A small motor hangs inside the hull of a diving vehicle, under the threaded neck that holds its shaft's bearing. The part between them is wanted, 200 a year.

Measured down from the bearing's lower face:
- The neck's 13 mm bearing seat runs on for 2.5 mm; an M14 x 1 thread follows from 3 to 11.5 mm.
- The bearing's outer ring has to be held up against its shoulder, with up to 35 N along the shaft.
- The motor's face is at 19 mm. The motor is 24 mm across and weighs 126 g, with a 10.5 mm boss 1.5 mm high and three M2 threads on a 19 mm circle. Peak torque is 0.08 N m.
- The shaft's coupling is 8.5 mm across, from 4.5 to 16.5 mm, with a set screw at 13 mm.

The motor drives the propeller directly at 6,000 rpm, so the shafts must be in line. The space is dry.

At 6,000 rpm with no gearbox between, misalignment goes straight into the bearing, so alignment shapes this part. Its nose is turned to 12.98 mm and pilots in the seat that already centres the bearing. One straight 10.52 mm bore runs right through: it receives the motor's boss at the bottom and clears the coupling by 1 mm all round.

An M14 x 1 thread behind the nose draws it up against the bearing's outer ring. With only 19 mm from bearing to motor and a 126 g load, no second support is needed.

The flange is 24 mm across, like the motor, and 3 mm thick. Three 2.4 mm holes take the M2 screws, whose heads just clear the threaded body. A 3.4 mm side hole lets the key reach the set screw before the drive goes into the neck.

Everything but the four holes is round, so it is turned from 6061 bar, and dry air lets me leave it uncoated.

CAD program (FreeCAD, mm):

```python
"""Vertical motor mount. Z runs up along the shaft; the bearing's lower face, from which the brief measures down, is at z = -15."""

from math import cos, radians, sin
import FreeCAD as App
import Part
from FreeCAD import Vector

BEARING_D = 13
BEARING_Z = -15
MOUNT_THREAD = 14
MOUNT_BORE = 10.52
MOUNT_NOSE_Z = -19.5
LIFT_PILOT_D = BEARING_D - 0.02
LIFT_MOTOR_Z = -34
LIFT_FLANGE = 3
LIFT_SCREW_R = 9.5
LIFT_SET_Z = -28


def half_section(*corners):
    """Half section of a round piece from corners (diameter, z) or (diameter, z, chamfer)."""
    spots = [Vector(c[0] / 2, 0, c[1]) for c in corners]
    points = []
    for k, (corner, spot) in enumerate(zip(corners, spots)):
        if len(corner) > 2:
            for way in (-1, 1):
                toward = spots[(k + way) % len(spots)] - spot
                points.append(spot + toward * (corner[2] / toward.Length))
        else:
            points.append(spot)
    return Part.Face(Part.makePolygon(points + [points[0]]))


def bolt_circle(radius, count, start=0):
    return [(radius * cos(radians(start + k * 360 / count)), radius * sin(radians(start + k * 360 / count))) for k in range(count)]


def mount_nose(pilot):
    """Corners of a motor mount's threaded nose, which clamps the bearing's outer ring."""
    return [(MOUNT_BORE, BEARING_Z), (pilot, BEARING_Z, 0.3), (pilot, MOUNT_NOSE_Z), (MOUNT_THREAD, MOUNT_NOSE_Z - 0.7)]


flange = LIFT_MOTOR_Z + LIFT_FLANGE
section = half_section(*mount_nose(LIFT_PILOT_D), (MOUNT_THREAD, flange), (24, flange, 0.3), (24, LIFT_MOTOR_Z, 0.3), (MOUNT_BORE, LIFT_MOTOR_Z, 0.3))
mount = section.revolve(Vector(0, 0, 0), Vector(0, 0, 1), 360)
for x, y in bolt_circle(LIFT_SCREW_R, 3, 60):
    mount = mount.cut(Part.makeCylinder(2.4 / 2, LIFT_FLANGE, Vector(x, y, LIFT_MOTOR_Z)))
mount = mount.cut(Part.makeCylinder(3.4 / 2, 10, Vector(0, 0, LIFT_SET_Z), Vector(1, 0, 0)))

result = mount
Part.show(result)
```
